The armature of a small exciter has 24 slots, and in each one the copper must be kept off the steel. Design the insulation for one slot; at 400 machines a year we need 9,600.

Measured from the shaft's axis, the slot's floor is at 82 mm. A wedge closes the slot from 105 mm outward. The slot is 10 mm wide, with parallel walls. The stacked steel sheet is 50 mm long, and its edges at the slot's ends are sharp.

The coil needs 9 mm of width, and its underside lies at 83 mm. It is wound in place: 1.6 mm wires go in through a 3 mm mouth at the top of the slot, after your part. Outside the iron, the coils turn aside 4 mm from its end faces.

The armature gives roughly 100 V and turns at 1,800 rpm. Insulation is class H, 180 °C.

The wires must be kept off the floor and both walls, but they come in from above. The liner is therefore a channel, open toward the slot's mouth. One folded sheet has no seam in the slot's lower corners.

I use aramid paper, which stands 180 °C and takes a fold. It is 0.5 mm thick: two walls of it leave exactly the 9 mm that the coil needs in a 10 mm slot. The blank is die cut, which suits 9,600 alike, and folded hot so that it keeps its shape.

The channel is 10 mm wide outside and 23 mm high. It reaches from the slot's floor to the underside of the wedge, so the wall is covered over the coil's full height.

It is 56 mm long and stands out 3 mm at each end of the iron. That keeps the wires off the sharp edges, and still ends 1 mm before the coils turn aside.

The part in CadQuery (millimetres):

```python
"""Armature liner."""

import cadquery as cq

LINER_T = 0.5
ARMATURE_CUFF = 3
EXCITER_X = (1075, 1125)


def slot_liner(radii, width, length):
    """A channel on the slot's floor, open to its mouth; radii: mouth and floor."""
    mouth, floor = radii
    channel = (
        cq.Workplane("XY", origin=(0, 0, floor))
        .box(length, width, mouth - floor, centered=(True, True, False))
        .edges("|X and <Z")
        .fillet(2 * LINER_T)
    )
    inside = (
        cq.Workplane("XY", origin=(0, 0, floor + LINER_T))
        .box(length, width - 2 * LINER_T, mouth - floor - LINER_T, centered=(True, True, False))
        .edges("|X and <Z")
        .fillet(LINER_T)
    )
    return channel.cut(inside)


ARMATURE_SLOT, ARMATURE_SLOT_W, ARMATURE_LINER_L = (105, 82), 10, EXCITER_X[1] - EXCITER_X[0] + 2 * ARMATURE_CUFF  # under the wedge and on the floor

result = slot_liner(ARMATURE_SLOT, ARMATURE_SLOT_W, ARMATURE_LINER_L)
```
